- This bracket holds the upper bearing of a robotic thumb's upright swing axis.
- Datum: the swing axis, and the plane of the bearing's lower face. "Back" points to the palm's frame.
- Bearing: 10 x 15 x 3 mm, fitted from below. It must not move upward.
- Below the datum plane, the thumb's block turns with 0.5 mm of clearance.
- A 10 mm shaft passes up through the bearing. From 7.2 mm up, a 10 mm motor stands on the same axis.
- Frame: a flat recess 10 mm behind the axis, 20.1 mm wide, 0.5 mm deep and reaching 11 mm up, with 2 mm corners. It has two M2 threads, 7.5 mm to each side and 8 mm up.
- Around the bearing the palm's cover leaves 17.6 mm of width and 4.5 mm of height.
- Load: up to 150 N, sideways in any direction.
- 400 a year; it is visible, in dry rooms.

The bearing lies flat and the frame stands upright, so the bracket is an L. Milled from 6061 in one piece, it has no joint in the corner. An end mill can't cut the two upright inside corners sharp, where the arm's sides meet the flange, so they have a 1 mm radius. With it the arm's root is 17.3 mm across, and still fits the cover's opening.

The horizontal arm is 4 mm thick. A seat 3 mm deep takes the bearing as a light press. Above it a 13 mm hole leaves a land 1 mm wide that stops the bearing and clears the shaft by 1.5 mm. The arm is 17 mm across, which leaves 1 mm of wall round the seat and fits the cover's opening.

The upright flange is 3 mm thick and fills the frame's recess, whose edges take side loads off the screws. Its front stays 2 mm clear of the motor. When the bearing is pulled forward with 150 N, the flange pries about its top edge. Each screw then carries 150 x 9.5 / 3 / 2 = 240 N, about 115 MPa in an M2 thread.

CAD program (CadQuery, mm):

```python
"""Thumb lug."""

import cadquery as cq

LEAD_IN = 0.2
BEARING_PRESS = 0.005
SEAM = -5.5  # front face of the palm's frame, in the palm's coordinates like THUMB_AT
THUMB_AT = (-17.8, -15, 35.5)
SWING_BEARING = (10, 15, 3)  # 6700
LUG_OUTER = 8.5
LUG_T = 4
LUG_HALF = 7
FLANGE_HALF, FLANGE_T, FLANGE_H, FLANGE_SCREW = 10, 3, 11, (7.5, 8)
SEAT_DEPTH = 0.5
LUG_BACK = SEAM + SEAT_DEPTH - THUMB_AT[1]
FLANGE_FRONT = LUG_BACK - FLANGE_T
CORNER_R = 1  # upright inside corners between arm and flange, for a 2 mm end mill
ROOT_FRONT = FLANGE_FRONT - 2 * CORNER_R  # the corners' radii end behind this plane


def root_plan():
    """The flange and the arm's root, with the end mill's radius where they meet."""
    side = LUG_HALF + (LUG_OUTER - 0.1 - LUG_HALF) * FLANGE_T / (LUG_BACK - 1.3)
    half = [(LUG_OUTER - 0.1, 1.3), (side, FLANGE_FRONT), (FLANGE_HALF + 1, FLANGE_FRONT), (FLANGE_HALF + 1, LUG_BACK)]
    corners = cq.selectors.BoxSelector(
        (-side - 0.1, FLANGE_FRONT - 0.1, -2), (side + 0.1, FLANGE_FRONT + 0.1, FLANGE_H + 2)
    )
    return (
        cq.Workplane("XY", origin=(0, 0, -1))
        .polyline([*half, *((-x, y) for x, y in half[::-1])])
        .close()
        .extrude(FLANGE_H + 2)
        .edges("|Z")
        .edges(corners)
        .fillet(CORNER_R)
    )


# flange and root in one, so that the radii keep within the flange's rounded corners
flange = (
    cq.Workplane("XZ", origin=(0, LUG_BACK, 0))
    .center(0, FLANGE_H / 2)
    .rect(2 * FLANGE_HALF, FLANGE_H)
    .extrude(LUG_BACK - ROOT_FRONT)
    .edges("|Y")
    .fillet(2)
    .intersect(root_plan())
)
above_root = cq.Workplane("XY", origin=(0, ROOT_FRONT, LUG_T)).box(
    2 * FLANGE_HALF, FLANGE_FRONT - ROOT_FRONT, FLANGE_H - LUG_T, centered=(True, False, False)
)

lug = (
    cq.Workplane("XY")
    .moveTo(-LUG_HALF, LUG_BACK)
    .lineTo(-LUG_OUTER + 0.1, 1.3)
    .threePointArc((0, -LUG_OUTER), (LUG_OUTER - 0.1, 1.3))
    .lineTo(LUG_HALF, LUG_BACK)
    .close()
    .extrude(LUG_T)
)

seat_r = (SWING_BEARING[1] - 3 * BEARING_PRESS) / 2
bearing_bore = (
    cq.Workplane("XZ")
    .polyline([
        (0, 0),
        (seat_r + LEAD_IN, 0),
        (seat_r, LEAD_IN),
        (seat_r, SWING_BEARING[2]),
        (13 / 2, SWING_BEARING[2]),
        (13 / 2, LUG_T),
        (0, LUG_T),
    ])
    .close()
    .revolve(360, (0, 0), (0, 1))
)

screw_holes = (
    cq.Workplane("XZ", origin=(0, LUG_BACK, 0))
    .pushPoints([(-FLANGE_SCREW[0], FLANGE_SCREW[1]), FLANGE_SCREW])
    .circle(2.2 / 2)
    .extrude(FLANGE_T)
)

result = flange.cut(above_root).union(lug).cut(bearing_bore).cut(screw_holes)
```
